- Turns 24 tendons, 0.5 mm thick, from upright sliders toward rods outside a robotic hand's forearm.
- Datum: the slider guide's top face, z 0, at its middle. Tendons rise at y ±15.5 (eight a side, pitch 7.8) and at x ±37 (four a side, pitch 10).
- They leave for 2.5 mm rods: axes at y ±35.25, z 39, and at x ±46.25, z 56.
- Round the rods' outer sides they run up to grooves in the cap that carries the wrist: eight a side at y ±36.75, pitch 3.8, from z 108, and four a side at x ±47.75, pitch 8, from z 97.
- The sliders must stop at z 0 when they run up.
- Two screws into the guide at x ±28.5, y 0. Side walls at x ±43.8 take four M3 screws at y ±22, z 21.
- Up to seven tendons on one long side pull 85 N each, and 132 N each at the peak, for up to 5 s.
- Five a year; tendons are renewed by hand.

Twenty-four curved passages in one piece decide the process: it is printed in resin, with its channels upright so that they drain.

The body is a frame 8 mm thick. Each tendon has a 1.5 mm channel with a 12 mm bend radius, so it slides round a curve and over no corner. The flat underside is the sliders' upper stop.

On the long sides the tendons lean out by about 31°. Seven of them push a rail outward with 7 x 85 x sin 31° = 306 N, and at the peak with 7 x 132 x sin 31° = 476 N. The rails are only 8 mm wide, so a 6 mm rib ties them across the middle.

Four feet rise to the wall screws at z 21. Resin threads would wear with refitting, so each foot has a slot for an M3 nut, open at the top.

The model, in build123d:

```python
"""Fairlead. 24 curved channels turn the tendons from the sliders toward the rods; its underside is the sliders' upper stop"""

import math
from itertools import cycle
from build123d import *

GAP = 0.2
TENDON_D = 0.5
CHANNEL_D = 1.3
CORE_WEB = 3.2
GRID_PITCH = 2.2
BEND_HOLE = (3.9, 17.8)
SWAY_X = 17.8
SWAY_Y = 9
SWAY_Z = 2.8
CAP_D = 64
COMB_PITCH = 3.8
COMB_END = -52
COMB_KNEE = -39
BEND_KNEE = -44
WING_PITCH = 8
WING_END = -63
WING_KNEE = -58
CAP_RISE = 44
MOTOR_L = 42
DECK_T = 16
COUPLING_Z = DECK_T + 2.3
EYE_Z = 10
STRING_L = 200
PRE_TWIST = 5
FACE_ROW, FACE_PITCH, SIDE_ROW, SIDE_PITCH = 15.5, 7.8, 37, 10  # all sliders face outward: eight on each face, four on each side
SLIDER_EYES = (2.4, 14.5)
GUIDE_FACE = 3.2
FOOT_W, FOOT_Y, FOOT_X, NUT_X, NUT_FLATS, NUT_T = 9, 22, 32, 39.5, 5.5, 2.4
FAIRLEAD_T, FAIRLEAD_R, FAIRLEAD_SCREW_X, FAIRLEAD_TIE = 8, 12, 28.5, 6
PLATE_W = 90
SHEET = 2
WEB_T = 1.2
INNER_W = PLATE_W - 2 * WEB_T
DECK_Z = 45 + MOTOR_L
STRING_Z = DECK_Z + COUPLING_Z + EYE_Z
GUIDE_TOP = STRING_Z + STRING_L - PRE_TWIST + SLIDER_EYES[1]
PLATE_TOP = GUIDE_TOP + 116
WRIST_Z = PLATE_TOP + CAP_RISE
ROD_D = 2.5
DISC_Z = (PLATE_TOP - 42, PLATE_TOP - 77)
SIDE_DISC_Z = (PLATE_TOP - 60, PLATE_TOP - 95)
M3_CLEAR = 3.4
ON_END = (Align.CENTER, Align.CENTER, Align.MIN)
CUT = Mode.SUBTRACT
UP = Vector(0, 0, 1)
HALVES = (Rot(0, 0, 0), Rot(0, 0, 180))  # cap and forearm are the same from behind
GROOVE_HOLES = [(-3, -1), (-2, -1), (-1, -1), None, (0, -1), (1, -1), (2, -1), (3, -1), (1.5, 0), (2.5, 0), None, (0.5, 0)]  # its hole in the wrist


def both(points):
    return [(side * u, v) for u, v in points for side in (1, -1)]


def outline(points, radius=0):
    """A polygon, with its corners rounded if a radius is given."""
    turning = sum(a[0] * b[1] - a[1] * b[0] for a, b in zip(points, [*points[1:], points[0]]))
    with BuildSketch() as shape:
        Polygon(*(points if turning > 0 else points[::-1]), align=None)
        if radius:
            fillet(shape.vertices(), radius)
    return shape.sketch


def discs(d, *centres):
    with BuildSketch() as shape:
        with Locations(*centres):
            Circle(d / 2)
    return shape.sketch


def panel(u0, u1, v0, v1, radius=0):
    return outline([(u0, v0), (u1, v0), (u1, v1), (u0, v1)], radius)


def centred(length, width, radius=0):
    return panel(-length / 2, length / 2, -width / 2, width / 2, radius)


def along_x(sketch, x0, x1, mode=Mode.ADD):
    """Extrudes a sketch drawn in (y, z)."""
    extrude(Plane.YZ.offset(x0) * sketch, x1 - x0, dir=(1, 0, 0), mode=mode)


def along_z(sketch, z0, z1, mode=Mode.ADD):
    """Extrudes a sketch drawn in (x, y)."""
    extrude(Plane.XY.offset(z0) * sketch, z1 - z0, dir=(0, 0, 1), mode=mode)


def rounded_way(corners, *radii):
    """(point, direction) at both ends of a line through the corners, and at both ends of the arc that rounds each corner."""
    corners = [Vector(c) for c in corners]
    ways = [(b - a).normalized() for a, b in zip(corners, corners[1:])]
    stations = [(corners[0], ways[0])]
    for corner, before, after, radius in zip(corners[1:], ways, ways[1:], cycle(radii)):
        reach = radius * math.tan(math.radians(before.get_angle(after)) / 2)
        stations += [(corner - before * reach, before), (corner + after * reach, after)]
    return [*stations, (corners[-1], ways[-1])]


def channel(stations, d=CHANNEL_D):
    """The round passage along a rounded way."""
    edges = [Edge.make_tangent_arc(a, way, b) if k % 2 else Edge.make_line(a, b) for k, ((a, way), (b, _)) in enumerate(zip(stations, stations[1:]))]
    return Solid.sweep(Face(Wire.make_circle(d / 2, Plane(stations[0][0], z_dir=stations[0][1]))), Wire(edges))


TRACKS = ([Pos((k - 3.5) * FACE_PITCH, -FACE_ROW) for k in range(8)]
          + [Pos(SIDE_ROW, (k - 1.5) * SIDE_PITCH) * Rot(0, 0, 90) for k in range(4)])  # each groove's slider, open toward -Y


def ring_hole(groove):
    """Where a groove's tendon turns up into the wrist ring."""
    if hole := GROOVE_HOLES[groove]:
        return Vector(hole[0] * GRID_PITCH, hole[1] * GRID_PITCH, -CORE_WEB / 4)
    return Vector(0, -BEND_HOLE[1], -2) if groove < 8 else Vector(SWAY_X, SWAY_Y, SWAY_Z)


def cap_corners(groove):
    """A tendon's way from the mouth of its groove, by the knee inside the comb or wing, to the ring."""
    off = ROD_D + TENDON_D / 2
    if groove < 8:
        x, y, end, knee = (groove - 3.5) * COMB_PITCH, -CAP_D / 2 - SHEET - off, COMB_END, COMB_KNEE if GROOVE_HOLES[groove] else BEND_KNEE
    else:
        x, y, end, knee = PLATE_W / 2 + off, (groove - 9.5) * WING_PITCH, WING_END, WING_KNEE
    return [Vector(x, y, end - 1), Vector(x, y, knee), ring_hole(groove)]


FAIRLEAD_SCREWS = both([(FAIRLEAD_SCREW_X, 0)])


def cut_ends(d, depth, *centres):
    """Holes in both ends of a piece that lies between the side walls."""
    for side in (1, -1):
        along_x(discs(d, *centres), side * INNER_W / 2, side * (INNER_W / 2 - depth), CUT)


def guide_outline(rim):
    return centred(2 * (SIDE_ROW + GUIDE_FACE), 2 * (FACE_ROW + rim))


def add_feet(z0, z1):
    """Four blocks that reach the side walls."""
    with BuildSketch(Plane.XY.offset(z0), mode=Mode.PRIVATE) as feet:
        with GridLocations(INNER_W / 2 + FOOT_X, 2 * FOOT_Y, 2, 2):
            Rectangle(INNER_W / 2 - FOOT_X, FOOT_W)
    extrude(feet.sketch, z1 - z0)


def fairlead_corners(groove):
    """A tendon's way from the top of its track, by its bend in the fairlead, to the rod, on which it finds the shortest way to the cap."""
    foot = TRACKS[groove].position + UP * GUIDE_TOP
    bend, mouth = foot + UP * FAIRLEAD_T / 2, cap_corners(groove)[0] + UP * WRIST_Z
    along, z = (Vector(1, 0, 0), DISC_Z[1]) if groove < 8 else (Vector(0, 1, 0), SIDE_DISC_Z[0])
    rod = Vector(mouth.X, mouth.Y, z)
    rod += along * min((bend - rod).dot(along) / (1 + (bend - rod).length / (mouth.Z - z)), math.copysign(8.3, bend.dot(along)), key=abs)
    return [foot, bend, rod - UP * (ROD_D + TENDON_D) / 2 * math.tan(math.radians((rod - bend).get_angle(UP)) / 2)]


level = SIDE_DISC_Z[1] - GUIDE_TOP
with BuildPart() as piece:
    along_z(guide_outline(5) - centred(2 * FAIRLEAD_SCREW_X - 8, 2 * FACE_ROW - 6, 2), 0, FAIRLEAD_T)
    along_z(centred(FAIRLEAD_TIE, 2 * FACE_ROW), 0, FAIRLEAD_T)  # ties the two long rails, which the tendons draw apart
    add_feet(0, level + FOOT_W / 2)
    cut_ends(M3_CLEAR, INNER_W / 2 - FOOT_X, *both([(FOOT_Y, level)]))
    with Locations((0, 0, level - 3.2)), GridLocations(2 * NUT_X - NUT_T - GAP, 2 * FOOT_Y, 2, 2):  # pockets for the nuts
        Box(NUT_T + GAP, NUT_FLATS + GAP, FOOT_W, align=ON_END, mode=CUT)
    ways = [channel(rounded_way(fairlead_corners(groove), FAIRLEAD_R), 1.5) for groove in range(len(TRACKS))]
    add([half * Pos(0, 0, -GUIDE_TOP) * way for half in HALVES for way in ways], mode=CUT)
    along_z(discs(M3_CLEAR, *FAIRLEAD_SCREWS), 0, FAIRLEAD_T, CUT)

result = piece.part
```
